One plate must hold a gearmotor and the sliding axle of the wheel it drives, 54 mm apart, inside a transfer switch; 500 a year. With (depth, height) from the wheel's axis, four M6 posts pass at 24, ±65 and -115, ±65; the motor, at -38.2, 38.2, has a 32 mm boss and three M5 threads at 25.4 mm radius, one pointing straight away from the wheel; the axle's barrel has an 18 mm nose and four M4 threads at 14.5 mm radius, on the diagonals; and a microswitch on spacers takes M3 screws at ±6.5, -23.8. The wheel's hub, 38 mm across, draws back to 0.5 mm from the plate, a stalled motor puts 2.3 kN (57 N m / 24.5 mm) on the wheel's pin 35 mm in front of it, and a plastic sleeve that slides over the plate, 49.6 behind and ±75.6 high inside, has to be centred by it.

The distance between motor and wheel decides how the gears mesh, so both sit in one flat plate, cut by laser from S235. The seat for the barrel's nose is reamed to 18 mm, because it sets the wheel's axis. The motor's boss has a 32.2 mm hole.

In a stall the pin tilts the barrel with 2.3 kN x 35 mm = 81 N m. The plate is 4.76 mm thick to take this between its posts.

The wheel comes back to 0.5 mm from the plate, just where the barrel's screws are. They are therefore countersunk from the wheel's side. The sinks are 2.2 mm deep and leave 2.5 mm of steel; in 3 mm sheet only 0.8 mm would remain under the heads.

Rear, top and bottom edges stop 0.3 mm short of the sleeve's inside, so the plate centres the sleeve in height and keeps it from shifting forward, without any added part. In front the plate ends 8 mm past the posts, well short of the sleeve's front wall. What keeps the sleeve from shifting back is a lug on the end cover, which enters the sleeve's other end. So the plate misses part of its task: it doesn't centre the sleeve in depth. For that the sleeve needs a rib inside, at top and bottom, 8 mm high and 0.3 mm in front of the plate's front edge. The microswitch screws into threads in the plate itself.

The model, in build123d:

```python
"""Motor plate. Its top, bottom and rear edges locate the sleeve.
x = 0 is the face on the motor, y runs to the rear and z up; the wheel's axis is at y = 81, z = 0."""

from math import cos, radians, sin
from build123d import *

INCH = 25.4
PLATE_3_16 = 4.76
CLEAR = {3: 3.4, 4: 4.5, 5: 5.5, 6: 6.6, 8: 9, 10: 11, 12: 13.5}
COUNTERSINK = 2.24 * 4  # ISO 10642 M4
FACE_Y, COVER_T, DECK, SWITCH_BACK = 32, 3, 104, 272
MID_Y = FACE_Y + COVER_T + DECK
REAR = SWITCH_BACK - MID_Y
HALF_H = 78
HOUSING_WALL = 2.5
FRONT_POSTS, REAR_POSTS, MOTOR_POSTS = ([(y, -z), (y, z)] for y, z in ((-64, 68), (105, 65), (-34, 65)))
WHEEL_Y = 81
GEAR_MODULE = 1.5
WHEEL_TEETH = 54
PINION_TEETH = 18
PINION_WAY = 135
MOTOR_SCREW_R = INCH
WHEEL_HUB = 38
BARREL_NOSE = (18, 8.5)
BARREL_SCREW_R = 14.5
MICRO_SCREWS = [(-6.5, -4), (6.5, -4)]
MICRO_PRESS = 1.2
MICRO_PLUNGER = (2, 2, 1.6)  # across, stands out, travel; it switches within 0.6
X = Vector(1, 0, 0)
Y = Vector(0, 1, 0)


def on_circle(r, angle, about=(0, 0)):
    return about[0] + r * cos(radians(angle)), about[1] + r * sin(radians(angle))


def rect(a0, a1, b0, b1, r=0):
    return rects(abs(a1 - a0), abs(b1 - b0), [((a0 + a1) / 2, (b0 + b1) / 2)], r)


def rects(w, h, places=((0, 0),), r=0):
    with BuildSketch() as sketch:
        with Locations(*places):
            RectangleRounded(w, h, r) if r else Rectangle(w, h)
    return sketch.sketch


def circles(d, places=((0, 0),)):
    with BuildSketch() as sketch:
        with Locations(*places):
            Circle(d / 2)
    return sketch.sketch


def pad(sketch, axis, start, end, draft=0, mode=Mode.ADD):
    """Extrudes a sketch along X (drawn in y, z), Y (x, z) or Z (x, y); with draft it narrows toward the end."""
    plane = Plane.YZ.offset(start) if axis is X else Plane.XZ.offset(-start) if axis is Y else Plane.XY.offset(start)
    way = axis * (end - start)
    solids = [Solid.extrude(plane * face, way) for face in sketch.faces()]
    if draft:
        solids = [solid.draft(solid.faces() - solid.faces().filter_by(plane), Plane(plane.origin, z_dir=way), draft) for solid in solids]
    add(solids, mode=mode)


def pocket(sketch, axis, start, end, draft=0):
    pad(sketch, axis, start, end, draft, Mode.SUBTRACT)


def seat(at, way, across=None):
    """The place of a piece whose z points along way, and its x along across."""
    return Plane(origin=at, x_dir=across or (Y if abs(way.X) > 0.9 else X), z_dir=way).location


PINION_AT = on_circle(GEAR_MODULE * (WHEEL_TEETH + PINION_TEETH) / 2, PINION_WAY, (WHEEL_Y, 0))
PARK_SWITCH_AT = (WHEEL_Y, MICRO_PRESS - MICRO_PLUNGER[1] - WHEEL_HUB / 2)
MOTOR_SCREWS = [on_circle(MOTOR_SCREW_R, PINION_WAY + k * 120, PINION_AT) for k in range(3)]
BARREL_SCREWS = [on_circle(BARREL_SCREW_R, turn) for turn in range(45, 360, 90)]

inset = HOUSING_WALL + 0.2
with BuildPart() as part:
    pad(rect(MOTOR_POSTS[0][0] - 8, REAR - inset, inset - HALF_H, HALF_H - inset, 4), X, 0, PLATE_3_16)
    pocket(circles(6.4, MOTOR_POSTS + REAR_POSTS), X, 0, PLATE_3_16)
    pocket(circles(BARREL_NOSE[0], [(WHEEL_Y, 0)]), X, 0, PLATE_3_16)
    with Locations(*[seat((PLATE_3_16, WHEEL_Y + y, z), X) for y, z in BARREL_SCREWS]):
        CounterSinkHole(CLEAR[4] / 2, COUNTERSINK / 2, PLATE_3_16, 90)
    pocket(circles(32.2, [PINION_AT]), X, 0, PLATE_3_16)
    pocket(circles(CLEAR[5], MOTOR_SCREWS), X, 0, PLATE_3_16)
    pocket(Pos(PARK_SWITCH_AT) * circles(3, MICRO_SCREWS), X, 0, PLATE_3_16)

result = part.part
```
